This is the first link of a SCARA robot, between two reducers whose vertical axes are 360 mm apart. From the shoulder reducer's upward output face (z = 0, x toward the elbow), that output has an 80 mm pilot that stands 2.5 mm out of the housing, eight M10 on a 55 mm circle and a 5 mm dowel at radius 34, and its housing below widens to 138 mm down to the column's top at z = -65; the elbow's output faces down at z = 15, with a 63 mm pilot that stands out as far, eight M8 on a 42 mm circle and a dowel at radius 26, under an 86 mm housing, and the next link passes at z = 32.5. It carries 19 kg beyond the elbow, 200 N upward at 340 mm from the elbow axis, and 9.5 kN in a crash on an 18 x 40 mm stop block underneath at x = 85, with a like block on top at x = 277; 500 a year.

With the outer link at right angles, 200 N at 340 mm twists this arm by 68 N m, so it needs torsional stiffness as well as depth. It is milled from 6061-T6 plate, because it needs accurate seats on both sides anyway.

The shoulder end is a hollow skirt. A 142 mm bore clears the 138 mm housing by 2 mm, and a 7 mm wall makes the end 156 mm wide. The waist narrows to 78 mm. The underside is 1 mm above the column, and rises at 7° toward the elbow, where less depth is needed.

Pockets open downward between crossed ribs, 7 mm thick at ±26°, which brace the open section against twist. Webs of 14 and 12 mm carry the output screws.

The pilots centre the arm. Each dowel enters a radial slot, so it only sets the angle. Both stop blocks sit in pockets 8 mm deep, whose walls, not the screws, take the sideways force of a crash.

The model, in build123d:

```python
"""Inner arm, from its top face on the shoulder axis: z = 0 here is 31 mm above the shoulder reducer's output face."""

from functools import cache
from math import acos, cos, degrees, radians, sin, tan
from types import SimpleNamespace as Sizes
from build123d import *

DOWN = (Align.CENTER, Align.CENTER, Align.MAX)


def polar(r, angle):
    return r * cos(radians(angle)), r * sin(radians(angle))


def ring(pcd, count, start=0):
    return [polar(pcd / 2, start + k * 360 / count) for k in range(count)]


def both(points):
    """Each point and its mirror image across the first axis."""
    return [(u, side * v) for u, v in points for side in (1, -1)]


INNER_LINK = 360
ZERO_SLOT = Sizes(width=6, depth=4, start=68, end=100)  # a gauge bar slides across shoulder or elbow when it stands at zero
BASE_TOP = 281
ARM_TOP = 377
PITCH = {3: 0.5, 4: 0.7, 5: 0.8, 6: 1, 8: 1.25, 10: 1.5, 12: 1.75}
TAP_DRILL = {3: 2.5, 4: 3.3, 5: 4.2, 6: 5, 8: 6.8, 10: 8.5}
CLEAR = {3: 3.4, 4: 4.5, 5: 5.5, 6: 6.6, 8: 9, 10: 11, 12: 13.5}
RUN_OUT, DRILL_POINT, LEAD_IN = 3, 140, 0.5  # pitches drilled beyond a thread; point angle; chamfer of every seat
DOWEL_FLOAT = 2  # a dowel that only clocks a piece stands in an H7 slot, which is this much longer than wide
SERVO_750 = Sizes(frame=80, length=130, flange=9, corner=53, pilot=70, pcd=90, screw=6, shaft=19, shaft_l=35, key=(6, 22), rotor=44, end_screw=5)
SERVO_400 = Sizes(frame=60, length=120, flange=7, corner=40, pilot=50, pcd=70, screw=5, shaft=14, shaft_l=30, key=(5, 18), rotor=32, end_screw=5)
SHOULDER = Sizes(servo=SERVO_750, body_d=113, body_h=45, flange_d=138, flange_t=12, pilot_d=90, pilot_h=4.5, holes=ring(125, 12, 15), own_holes=[], screw=6,
                 out_d=80, out_h=25, out_holes=ring(55, 8, 22.5), out_screw=10, out_thread=19, dowel=(34, 0), teeth_d=81, wave_h=11,
                 seal=(30, 47), seal_rubber="NBR", o_ring=90, adapter_t=8, boss_d=112, motor_z=85)
ELBOW = Sizes(servo=SERVO_400, body_d=86, body_h=36, flange_d=107, flange_t=10, pilot_d=67, pilot_h=3, holes=ring(96, 4, 22.5), own_holes=ring(96, 4, 67.5), screw=5,
              out_d=63, out_h=21, out_holes=ring(42, 8, 22.5), out_screw=8, out_thread=16, dowel=(26, 0), teeth_d=63, wave_h=9,
              seal=(22, 35), seal_rubber="FKM", o_ring=67, adapter_t=10, boss_d=84, motor_z=70)
OUT_DOWEL = 5
DOWEL_SLOT_DEPTH = 6.5
SHOULDER_Z = BASE_TOP + SHOULDER.adapter_t + SHOULDER.flange_t + SHOULDER.body_h  # the output faces above the floor
ELBOW_Z = ARM_TOP - 16
ARM_R, ARM_WAIST, ARM_DEPTH = 78, 39, 95
SLOPE_FROM, SLOPE, SLOPE_R = 175, 7, 600  # the underside rises toward the elbow
ARM_WALL, ARM_HUB_R, RIB_T, RIB_ANGLE = 6, 97, 7, 26
STOP_HUB_R = 104  # underneath, the shoulder's hub reaches further, to back its stop block
POCKET_R, POCKET_Z, SIDE_POCKET_R, SIDE_POCKET_Z = 11, -8, 8.5, -20  # depths
SKIRT = (142, -33)  # room for the shoulder unit: diameter, up to
ELBOW_WELL = (90, -14)
SHOULDER_POCKET, ELBOW_POCKET = (124, -17), (124, -28)  # room for the screw heads
COVER_T = 1.5
COVER_HOLES = ring(139, 4, 45)
COVER_THREAD = 9
STRIP_R = 6
STRIP_HOLES = [(INNER_LINK / 2 + k * 70, 0) for k in (-1, 0, 1)]
STOP = Sizes(length=18, width=40, height=13, sunk=8, play=0.2, corner=2.5, edge=1, holes=both([(0, 8.5)]), screw=8, seat=4.5, bore=14, thread=20)  # the block's chamfers clear the pocket's round corners
STOP_R = 83  # from the elbow axis to the middle of its stop block
SHOULDER_STOP = Sizes(x=85, height=19, holes=[(0, 0)])


def outline(points, plane=Plane.XY, radius=0):
    with BuildSketch(plane) as sketch:
        with BuildLine():
            Polyline(*points, close=True)
        make_face()
        if radius:
            fillet(sketch.vertices(), radius)
    return sketch.sketch


def half_section(points):
    """(radius, height) corners, to be revolved about z."""
    return outline(points, Plane.XZ)


def on(plane, points):
    return [plane.location * Pos(*point) for point in points]


def level(z, down=False):
    """A face at that height; from below, x stays and y turns over."""
    return Plane((0, 0, z), (1, 0, 0), (0, 0, -1 if down else 1))


def point_length(d, angle=DRILL_POINT):
    return d / 2 / tan(radians(angle / 2))


@cache
def tapped(size, depth):
    """A blind thread under z = 0, with its run-out and the drill's point."""
    core, end = TAP_DRILL[size] / 2, depth + RUN_OUT * PITCH[size]
    with BuildPart() as hole:
        revolve(half_section([(0, 0), (size / 2, 0), (size / 2, -depth), (core, -depth), (core, -end), (0, -end - point_length(2 * core))]), Axis.Z)
    return hole.part


@cache
def seat(d, depth):
    """A bore under z = 0 with its lead-in."""
    with BuildPart() as hole:
        revolve(half_section([(0, 0), (d / 2 + LEAD_IN, 0), (d / 2, -LEAD_IN), (d / 2, -depth), (0, -depth)]), Axis.Z)
    return hole.part


def cut(shape, places):
    with Locations(*places):
        add(shape, mode=Mode.SUBTRACT)


def drill(d, depth, places):
    with Locations(*places):
        Cylinder(d / 2, depth, align=DOWN, mode=Mode.SUBTRACT)


def zero_slot(place):
    """It runs outward along the place's x axis."""
    with BuildSketch(place) as sketch:
        with Locations(((ZERO_SLOT.start + ZERO_SLOT.end) / 2, 0)):
            SlotOverall(ZERO_SLOT.end - ZERO_SLOT.start, ZERO_SLOT.width)
    return sketch.sketch


def dowel_slot(place, d):
    """It is long along the place's x axis, which points at the pilot's centre."""
    with BuildSketch(place) as sketch:
        SlotCenterToCenter(DOWEL_FLOAT, d)
    return sketch.sketch


FLANK_R = ((INNER_LINK / 2) ** 2 + ARM_WAIST**2 - ARM_R**2) / (2 * (ARM_R - ARM_WAIST))
UNDER_ELBOW = Plane((INNER_LINK, 0, -ARM_DEPTH + (INNER_LINK - SLOPE_FROM) * tan(radians(SLOPE))), (cos(radians(SLOPE)), 0, sin(radians(SLOPE))), (sin(radians(SLOPE)), 0, -cos(radians(SLOPE))))
STOP_PLACES = [Pos(INNER_LINK - STOP_R, 0, 0), Pos(SHOULDER_STOP.x, 0, -ARM_DEPTH) * Rot(180, 0, 0)]  # elbow, shoulder
STOP_SCREWS = [[place * Pos(*hole) for hole in block.holes] for place, block in zip(STOP_PLACES, (STOP, SHOULDER_STOP))]
ARM_ZEROS = [Plane((INNER_LINK, 0, 0)), Plane((0, 0, -ARM_DEPTH), (-1, 0, 0), (0, 0, -1))]  # elbow, shoulder
ARM_DOWELS = [Pos(INNER_LINK, 0, ELBOW_Z - ARM_TOP) * Pos(*ELBOW.dowel), *on(level(SHOULDER_Z - ARM_TOP, down=True), [SHOULDER.dowel])]  # elbow, shoulder


def arm_plan(inset=0):
    """Round ends joined by hollow flanks."""
    r, mid = ARM_R - inset, INNER_LINK / 2
    x, y = polar(r, degrees(acos(mid / (FLANK_R + ARM_R))))
    with BuildSketch() as plan:
        with BuildLine():
            ThreePointArc((x, y), (-r, 0), (x, -y))
            ThreePointArc((x, -y), (mid, inset - ARM_WAIST), (INNER_LINK - x, -y))
            ThreePointArc((INNER_LINK - x, -y), (INNER_LINK + r, 0), (INNER_LINK - x, y))
            ThreePointArc((INNER_LINK - x, y), (mid, ARM_WAIST - inset), (x, y))
        make_face()
    return plan.sketch


def arm_web():
    """What lies between the walls and the hubs."""
    with BuildSketch() as web:
        add(arm_plan(ARM_WALL))
        with Locations((0, 0), (INNER_LINK, 0)):
            Circle(ARM_HUB_R, mode=Mode.SUBTRACT)
    return web.sketch


def strip_plan(gap=0):
    return Face(arm_web().face().outer_wire().offset_2d(-STRIP_R).offset_2d(STRIP_R - gap))


def stop_pocket(place):
    with BuildSketch(place) as pocket:
        RectangleRounded(STOP.length + STOP.play, STOP.width + STOP.play, STOP.corner)
    return pocket.sketch


@cache
def arm_pockets():
    """The four pockets between the crossed ribs: (outline, height of the floor, corner radius)."""
    with BuildSketch() as web:
        add(arm_web())
        Circle(STOP_HUB_R, mode=Mode.SUBTRACT)
        with Locations((INNER_LINK / 2, 0)):
            for side in (1, -1):
                Rectangle(INNER_LINK, RIB_T, rotation=side * RIB_ANGLE, mode=Mode.SUBTRACT)
    pockets = []
    for face in web.faces():
        floor, radius = (POCKET_Z, POCKET_R) if abs(face.center().Y) < 1 else (SIDE_POCKET_Z, SIDE_POCKET_R)
        pockets.append((Face(face.outer_wire().offset_2d(-radius).offset_2d(radius)), floor, radius))
    return pockets


end = INNER_LINK + ARM_R + 1
with BuildPart() as arm:
    extrude(arm_plan(), ARM_DEPTH, dir=(0, 0, -1))
    with BuildSketch(Plane.XZ) as side:
        add(outline([(-ARM_R - 1, 0), (-ARM_R - 1, -ARM_DEPTH), (SLOPE_FROM, -ARM_DEPTH), (end, -ARM_DEPTH + (end - SLOPE_FROM) * tan(radians(SLOPE))), (end, 0)]))
        fillet(side.vertices().filter_by_position(Axis.X, SLOPE_FROM - 1, SLOPE_FROM + 1), SLOPE_R)
    extrude(amount=2 * ARM_R, both=True, mode=Mode.INTERSECT)
    for face, floor, _ in arm_pockets():
        extrude(face.moved(Pos(0, 0, floor)), ARM_DEPTH, dir=(0, 0, -1), mode=Mode.SUBTRACT)
    # Shoulder end: the reducer rises into it, and is bolted from above
    drill(SKIRT[0], ARM_DEPTH, [(0, 0, SKIRT[1])])
    cut(seat(SHOULDER.out_d, SHOULDER_Z - ARM_TOP - SKIRT[1]), on(level(SKIRT[1], down=True), [(0, 0)]))
    drill(SHOULDER_POCKET[0], -SHOULDER_POCKET[1], [(0, 0)])
    drill(CLEAR[SHOULDER.out_screw], ARM_DEPTH, SHOULDER.out_holes)
    cut(tapped(4, COVER_THREAD), COVER_HOLES)
    # Elbow end: the reducer sinks into it, and is bolted from below
    elbow = Plane((INNER_LINK, 0, 0))
    drill(ELBOW_WELL[0], -ELBOW_WELL[1], [elbow])
    cut(seat(ELBOW.out_d, ARM_TOP - ELBOW_Z + ELBOW_WELL[1]), [elbow.offset(ELBOW_WELL[1])])
    drill(ELBOW_POCKET[0], ARM_DEPTH, [elbow.offset(ELBOW_POCKET[1])])
    drill(CLEAR[ELBOW.out_screw], ARM_DEPTH, on(elbow, ELBOW.out_holes))
    cut(tapped(4, COVER_THREAD), on(UNDER_ELBOW, COVER_HOLES))
    # Each reducer's pilot centres the arm, and its dowel clocks it
    for place in ARM_DOWELS:
        extrude(dowel_slot(place, OUT_DOWEL), -DOWEL_SLOT_DEPTH, mode=Mode.SUBTRACT)
    # Stops, zeros and cover strip
    for place in STOP_PLACES:
        extrude(stop_pocket(place), -STOP.sunk, mode=Mode.SUBTRACT)
    cut(tapped(STOP.screw, STOP.thread), [place * Pos(0, 0, -STOP.sunk) for screws in STOP_SCREWS for place in screws])
    for place in ARM_ZEROS:
        extrude(zero_slot(place), -ZERO_SLOT.depth, mode=Mode.SUBTRACT)
    extrude(strip_plan(), COVER_T, dir=(0, 0, -1), mode=Mode.SUBTRACT)
    cut(tapped(4, COVER_THREAD), on(level(-COVER_T), STRIP_HOLES))

result = arm.part
```
